This is the outer half of a running robot's right thigh, 100 a year; it meets the inner half on the leg's middle plane, and sizes are from the knee motor's axis, with the knee 400 mm below. Inside, a crank sweeps 47.5 mm radius and reaches 10.2 mm out from that plane, a rod 12 mm thick and 22 mm wide swings on it with its centre line 11 to 35 mm ahead of the axes, and a 4 mm cable must leave sideways about 311 mm down. At the knee it holds one spherical bearing, 15 x 26 x 12 mm with a 9 mm outer ring, whose inner face stands 18 mm out, beside a shin 17.5 mm in half width that turns from -15° to 117°; full motor torque loads this bearing with up to 16.6 kN, at -15°, on dusty roads.

The shell must carry the knee's load up the leg, enclose crank and rod, and open for repair. Milling from solid 7075 gives a stiff, light trough with every pocket reached from the middle plane.

The walls are 3.5 mm and the skin about 3 mm along the middle. That leaves some 280 mm², so 16.6 kN presses with 59 MPa on average. The knee's axis lies about 22 mm behind the middle of this section, and the bending adds some 79 MPa at the rear wall. The sum, about 140 MPa, is under a third of the alloy's yield strength. The skin thickens into a 9.5 mm cheek at the knee, which seats the bearing against a lip and clears the shin by 1 mm.

Thirteen M3 screws and two dowels join the halves. Their bosses are cut back 7 mm from the middle plane where the rod swings, which leaves it 1 mm at its flat sides and 0.5 mm in front, at the boss 225 mm down. Over the crank the pocket goes 5 mm deeper, saving about 90 g. A slot lets the cable out above the knee. A wedge left in the fork stops the shin 2.5° past either end of its range, which spares the rod.

The joint between the halves is too weak. The motor sits in the inner half, so screws and dowels must pass this half's 16.6 kN across. Thirteen M3 screws, tightened to some 3.5 kN each, hold 6.8 kN at a friction of 0.15, and the two soft 3 mm dowels shear at about 2.5 kN each, so the halves slip at full torque near -15°. Four hardened dowels of 4 x 16 mm must replace the two, the new pair in bosses on the front wall 187 and 260 mm down, cut back for the rod like the others, with all four holes reamed through both halves together. Each dowel then takes 4.2 kN even without friction, which is 330 MPa of shear in the pin and 130 MPa of pressure on the aluminium, and both bear that.

The part in CadQuery (millimetres):

```python
"""Right outer thigh shell."""

import math
import cadquery as cq

THIGH = 400
SHIN = 400
AXES = {"knee": (-15, 117)}  # range
GAP = 0.5
BEARING_PRESS = 0.02
DOWEL_PLAY = 0.06
METRIC = {3: (3.4, 6)}  # clearance hole, counterbore
THIGH_SIDE = [(0, 0, 58), (-81, -105, -70), (-511, -255, -500), (0, -THIGH, 30), (30, -388, 23)]  # circles that the outline runs round
THIGH_WIDTH = [(70, 24), (-62, 24), (-125, 18), (-280, 18), (-345, 28), (-440, 28)]  # z, half width
THIGH_SHELL = dict(edge=7, wall=3.5, floor=15, head=54.5, head_floor=20, fork=18.5, fork_top=-345, front_end=-392, boss=4.5, grip=10)
KNEE_STOP = dict(past=2.5, front=-4, end=-375, web=[(-11.8, -335, 4.5), (-30, -362, 8), (-9, -362, 8)])  # a wedge in the fork, which the shin meets past each end of its range
THIGH_SCREWS = [(53.5, 0), (0, 53.5), (-38, 38), (-53.5, 0), (51.5, -75), (50.5, -150), (49.5, -225), (48.5, -295), (48, -335), (-5.5, -125), (-5.5, -200), (-5.7, -270), (-11.8, -335)]
THIGH_DOWELS = [(51, -112), (-8, -303)]
THIGH_PORT = (8, -311)
KNEE_CRANK, KNEE_LEVER_ANGLE = 35, 57
KNEE_ROD = dict(eye=13)
ROD_WAY = dict(corners=[(-2.5, -118), (-2.5, -342), (44.9, -342), (48, -118)], half=7)  # the thigh's screw bosses are cut back where the rod's belly swings
KNEE_PIVOT = dict(bearing=(15, 26, 12), outer=9, inner=18, lip=23)
ANKLE_DRIVE = (-40, -112)
POD = 44.5
SHIN_FOOT_END = [(-12, -382, 12), (0, -SHIN, 16), (14, -384, 12)]
SHIN_SHELL = dict(knee=21)
CALF_HOLLOW = (-46.5, -181.5, -25)  # where the ankle drive's pod runs into the shin
SHELL_DOWEL = (3, 12)


def polar(radius, angle):
    return radius * math.cos(math.radians(angle)), radius * math.sin(math.radians(angle))


def contour(*circles):
    """The outline that runs anticlockwise round circles (x, y, radius), like a belt; a negative radius is a hollow."""
    leaving = [
        math.degrees(math.atan2(b[1] - a[1], b[0] - a[0]) - math.acos((a[2] - b[2]) / math.dist(a[:2], b[:2])))
        for a, b in zip(circles, circles[1:] + circles[:1])
    ]
    belt = cq.Workplane("XY")
    for k, ((x, y, r), start, end) in enumerate(zip(circles, leaving[-1:] + leaving[:-1], leaving)):
        sweep = (end - start) % 360 if r > 0 else -((start - end) % 360)
        first, middle, last = [
            (x + dx, y + dy) for dx, dy in (polar(r, start + sweep * part) for part in (0, 0.5, 1))
        ]
        belt = belt.lineTo(*first) if k else belt.moveTo(*first)
        belt = belt.threePointArc(middle, last)
    return belt.close().val()


def slab(wire, depth):
    """Extrudes an outline, drawn as (x, z), from the parting outwards."""
    return cq.Workplane("XZ").placeSketch(cq.Sketch().face(wire)).extrude(depth)


LEVER = polar(KNEE_CRANK, KNEE_LEVER_ANGLE)
SHIN_SIDE = [
    (*LEVER, KNEE_ROD["eye"]), (0, 0, SHIN_SHELL["knee"]),
    (-43.5, -44.9, -22.5), (*ANKLE_DRIVE, POD), CALF_HOLLOW, *SHIN_FOOT_END,
]
t, stop, pivot = THIGH_SHELL, KNEE_STOP, KNEE_PIVOT

# one half of the limb: the outline, thinned to its widths, with rounded edges; drawn on the left
bottom, top = (0, THIGH_WIDTH[-1][0]), (0, THIGH_WIDTH[0][0])
profile = (
    cq.Sketch()
    .polygon([bottom, *[(half, z) for z, half in reversed(THIGH_WIDTH)], top, bottom])
    .vertices("not(<Y or >Y)")
    .fillet(150)
)
widths = cq.Workplane("YZ", origin=(-200, 0, 0)).placeSketch(profile).extrude(400)
shell = (
    slab(contour(*THIGH_SIDE), 40)
    .translate((0, 40, 0))
    .intersect(widths)
    .faces()
    .filter(lambda face: face.normalAt().y > 0.5)
    .edges()
    .filter(lambda edge: edge.BoundingBox().zlen > 0.1)  # not those across the crown
    .fillet(t["edge"])
    .mirror("XZ")
)

# the room inside, round the screw and dowel bosses; the last screw's boss is the top of the web
wall = contour(*[(x, z, r - t["wall"]) for x, z, r in THIGH_SIDE])


def is_corner(vertex):
    """Whether a boss or the web meets the wall here."""
    return wall.distance(vertex) < 1e-4 and min(v.distance(vertex) for v in wall.Vertices()) > 1e-4


room_sketch = (
    cq.Sketch()
    .face(wall)
    .push(THIGH_SCREWS[:-1] + THIGH_DOWELS)
    .circle(t["boss"], mode="s")
    .reset()
    .face(contour(*stop["web"]), mode="s")
    .clean()
    .vertices()
    .filter(is_corner)
    .fillet(4.1)
    .reset()
)
room = (
    cq.Workplane("XZ")
    .placeSketch(room_sketch)
    .extrude(t["floor"])
    .intersect(
        cq.Workplane("XZ", origin=(0, 0, t["fork_top"] - 20))
        .box(200, 120 - t["fork_top"], t["floor"], centered=(True, False, False))
    )
)
head = cq.Workplane("XZ").circle(t["head"] - 2 * t["boss"]).extrude(t["head_floor"])
port = cq.Workplane("XZ").center(*THIGH_PORT).rect(9, 40).extrude(30).edges("|Y").fillet(4.4)
rod_way = cq.Workplane("XZ").polyline(ROD_WAY["corners"]).close().extrude(ROD_WAY["half"])

# the fork, with the shin's way past each end of its range
fork = (
    cq.Workplane("XZ")
    .polyline([
        (-60, stop["end"]), (stop["front"], stop["end"]), (stop["front"], t["fork_top"]), (49.5, t["fork_top"]),
        (49.5, t["front_end"]), (80, t["front_end"]), (80, -450), (-60, -450),
    ])
    .close()
    .extrude(t["fork"])
    .edges("|Y")
    .edges(">Z")
    .fillet(5)
)
low, high = AXES["knee"]
for angle in (low - stop["past"], high + stop["past"]):
    shin = slab(contour(*SHIN_SIDE), t["fork"])
    fork = fork.union(shin.rotate((0, 0, 0), (0, 1, 0), angle).translate((0, 0, -THIGH)))

shell = shell.cut(room).cut(head).cut(port).cut(rod_way).cut(fork)

# screw holes, with their heads sunk from the outside
hole, wide = METRIC[3]
shell = shell.cut(cq.Workplane("XZ").pushPoints(THIGH_SCREWS).circle(hole / 2).extrude(40))
shell = shell.cut(
    cq.Workplane("XZ").workplane(offset=t["grip"]).pushPoints(THIGH_SCREWS).circle(wide / 2).extrude(30)
)

# a spherical bearing's seat, open to the outside, with a lip behind its outer ring
bore = pivot["bearing"][1] - BEARING_PRESS
floor = pivot["inner"] + (pivot["bearing"][2] - pivot["outer"]) / 2
shell = shell.cut(cq.Workplane("XZ", origin=(0, 0, -THIGH)).circle(pivot["lip"] / 2).extrude(40))
shell = shell.cut(cq.Workplane("XZ", origin=(0, -floor, -THIGH)).circle(bore / 2).extrude(40 - floor))

# dowel holes
result = shell.cut(
    cq.Workplane("XZ")
    .pushPoints(THIGH_DOWELS)
    .circle((SHELL_DOWEL[0] + DOWEL_PLAY) / 2)
    .extrude(SHELL_DOWEL[1] / 2 + GAP)
)
```
